Under the nose of a toy quadcopter, a bay needs a removable floor that also carries the tilting camera and a Wi-Fi module giving off 0.9 W. With x forward from the body's centre and z up from the ground (mm), the bay is 38 wide, runs from x 24.5 to the nose at x 75, and has its ceiling at z 12.3 and the body's underside at z 5. The nose's front is open to the same width up to z 22.5, and the piece must close it on either side of the camera. The ceiling has bosses for four 1.7 x 6 mm tapping screws, at x 33 and 63.5, 16.1 either side of the middle. The camera is 21 wide and reaches 4.5 behind and below its cross axis at x 70, z 10.5, and is round about that axis between its back and its underside; it turns on 3.2 mm pins that reach 13.3 either side of the middle, with a 1 mm rubber ring on each to be squeezed to 0.8 beside the case, and must stop at level and at 90° down. The module is 26 x 22, centred at x 44 with its underside at z 7.3, and 100,000 covers are needed a year.

The floor must hold the camera's pins from below, so its cradles end at their axis: half-round seats of 3.4 mm take the 3.2 mm pins, and the bay's ceiling closes them. Nothing has to be threaded through a hole. The cradles start 11.3 mm from the middle, which leaves 0.8 mm beside the case for each rubber ring, and their edges are bevelled so that the rings slide in.

One 1.2 mm wall stands 4.5 mm behind the axis. The case reaches as far below its axis as behind it and is round between, so it turns clear of the wall, and the same wall stops it level and at 90° down.

The piece is moulded in ABS, 1.05 mm thick, with 0.15 mm of play round its edge. Its front wall rises to z 22.5 on either side of the camera. Two rails lift the Wi-Fi module off the floor, double-sided tape on them holds it, and thirty 1.9 mm holes under and around it let its heat out. Four towers take screws from below.

CAD program (CadQuery, mm):

```python
"""Chin cover."""

import math
import cadquery as cq

WALL = 1.05
DRAFT = 0.6
PLAY = 0.15
LEAD_IN = 0.4  # depth of the bevel on the cradles' edges
SEAM = 22.5  # the body's seam, where the cover's front wall ends
CLEAR = 1.9
HEAD_ROOM = 3.5
TOWER = 5.3
SEAT = 1.2  # plastic under a screw's head
NOSE, TAIL, HALF_WIDTH = 75, -74, 27
NOSE_BOW, TAIL_BOW, NOSE_CORNER, TAIL_CORNER = 130, 260, 10.5, 10
BELLY, CHIN, BELLY_STEP, BELLY_EDGE = 7.5, 5, (18, 23), 5.5
FLOOR = BELLY + WALL
BAY_X, BAY_HALF, BAY_TOP = 24.5, 19, 12.3  # the chin cover closes this bay
CHIN_HOLES, CHIN_HOLE, CHIN_PITCH = (45, 6, 5), 1.9, 6.1  # middle x, rows, columns
CHIN_SCREWS = [(x, s * 16.1) for x in (33, 63.5) for s in (1, -1)]
TILT_X = 70
TILT_Z = 10.5
CAMERA_BACK = 4.5
TRUNNION = 3.2
NOTCH_HALF = 10.8
CRADLE_Y = (11.3, 13.3)
WIFI_X = 44
WIFI_Z = 7.3


def lean(height, angle=DRAFT):
    return abs(height) * math.tan(math.radians(angle))


def post(x, y, d, root, tip, draft=DRAFT):
    """A round boss or core pin, d across at its root."""
    height = abs(tip - root)
    start, along = cq.Vector(x, y, root), cq.Vector(0, 0, math.copysign(1, tip - root))
    if not draft:
        return cq.Workplane(obj=cq.Solid.makeCylinder(d / 2, height, start, along))
    return cq.Workplane(obj=cq.Solid.makeCone(d / 2, d / 2 - lean(height, draft), height, start, along))


def rib(x0, x1, y0, y1, root, tip, draft=DRAFT):
    """A straight-sided feature with this outline at its root, drafted toward its tip."""
    length, width = abs(x1 - x0), abs(y1 - y0)
    inward = 2 * lean(tip - root, draft)
    return (
        cq.Workplane("XY", origin=((x0 + x1) / 2, (y0 + y1) / 2, root))
        .rect(length, width)
        .workplane(offset=tip - root)
        .rect(length - inward, width - inward)
        .loft(ruled=True)
    )


def screw_well(x, y, mouth, seat, head=HEAD_ROOM, shank=CLEAR, through=SEAT):
    """The counterbore and hole for a screw that goes in from below."""
    return post(x, y, head, seat, mouth, -DRAFT).union(post(x, y, shank, seat, seat + through, 0))


def plan(inset):
    half = HALF_WIDTH - inset
    front = NOSE - NOSE_BOW + math.sqrt((NOSE_BOW - inset) ** 2 - half**2)
    back = TAIL + TAIL_BOW - math.sqrt((TAIL_BOW - inset) ** 2 - half**2)
    return (
        cq.Sketch()
        .arc((front, -half), (NOSE - inset, 0), (front, half))
        .segment((front, half), (back, half))
        .arc((back, half), (TAIL + inset, 0), (back, -half))
        .segment((back, -half), (front, -half))
        .assemble()
        .vertices(">X")
        .fillet(NOSE_CORNER - inset)
        .reset()
        .vertices("<X")
        .fillet(TAIL_CORNER - inset)
        .reset()
    )


def hull(inset=0.0):
    """The body below the seam, so far inside its skin."""
    step = [(BELLY_STEP[0] + inset / 4, BELLY + inset), (BELLY_STEP[1] + inset / 4, CHIN + inset)]
    corners = [(TAIL - 5, BELLY + inset), *step, (NOSE + 5, CHIN + inset), (NOSE + 5, SEAM + 1), (TAIL - 5, SEAM + 1)]
    side = (
        cq.Sketch()
        .polygon(corners + corners[:1])
        .vertices(cq.selectors.NearestToPointSelector((*step[0], 0)))
        .fillet(8 + inset)
        .reset()
        .vertices(cq.selectors.NearestToPointSelector((*step[1], 0)))
        .fillet(12 - inset)
        .reset()
    )
    return (
        cq.Workplane("XY")
        .placeSketch(plan(inset + lean(SEAM)), plan(inset).moved(cq.Location((0, 0, SEAM))))
        .loft(ruled=True)
        .intersect(cq.Workplane("XZ").placeSketch(side).extrude(HALF_WIDTH + 5, both=True))
        .edges()
        .filter(lambda e: e.BoundingBox().zmax < FLOOR + 2 and e.BoundingBox().xlen > 0.1)
        .fillet(BELLY_EDGE - inset)
    )


def bay(out, top):
    return rib(BAY_X - out, NOSE + 5, -BAY_HALF - out, BAY_HALF + out, CHIN - 1, top)


def trunnion_seat():
    reach = CRADLE_Y[1] + 0.5
    return cq.Workplane("XZ", origin=(TILT_X, 0, TILT_Z)).circle(TRUNNION / 2 + 0.1).extrude(reach, both=True)


def ring_lead_ins():
    """The cradles open toward their split, so that the friction rings slide in"""
    section = [(LEAD_IN, 0), (-0.1, 1.1), (-0.1, -1.1)]
    return [
        cq.Workplane("YZ", origin=(TILT_X - 2.8, 0, 0))
        .polyline([(s * (CRADLE_Y[0] + y), TILT_Z + z) for y, z in section])
        .close()
        .extrude(5.6)
        for s in (1, -1)
    ]


def camera_notch():
    return rib(TILT_X - CAMERA_BACK, NOSE + 3, -NOTCH_HALF, NOTCH_HALF, CHIN - 1, SEAM + 1, -DRAFT)


def chin_wells():
    return [screw_well(x, y, CHIN - 1, BAY_TOP - SEAT) for x, y in CHIN_SCREWS]


chin = hull().cut(hull(WALL)).intersect(bay(-PLAY, SEAM + 1))

# Screw towers, the camera's stop wall and cradles, rails for the Wi-Fi module
inside = [post(x, y, TOWER - 0.1, BAY_TOP, CHIN, -DRAFT) for x, y in CHIN_SCREWS]
inside.append(rib(TILT_X - CAMERA_BACK - 1.2, TILT_X - CAMERA_BACK + 1, -CRADLE_Y[0] - 1.2, CRADLE_Y[0] + 1.2, CHIN, BAY_TOP - 0.2))
inside += [rib(TILT_X - CAMERA_BACK, NOSE, s * (CRADLE_Y[0] - lean(TILT_Z - CHIN)), s * CRADLE_Y[1], CHIN, TILT_Z - 0.1) for s in (1, -1)]
inside += [rib(WIFI_X - 11, WIFI_X + 11, s * 8.6, s * 9.6, CHIN, WIFI_Z, 0) for s in (1, -1)]
room = hull(WALL / 2)
for feature in inside:
    chin = chin.union(feature.intersect(room))

for tool in [camera_notch(), trunnion_seat(), *ring_lead_ins(), *chin_wells()]:
    chin = chin.cut(tool)

holes = (
    cq.Workplane("XY", origin=(CHIN_HOLES[0], 0, CHIN - 1))
    .rarray(CHIN_PITCH, CHIN_PITCH, *CHIN_HOLES[1:])
    .circle(CHIN_HOLE / 2)
    .extrude(WALL + 1.2)
)
result = chin.cut(holes)
```
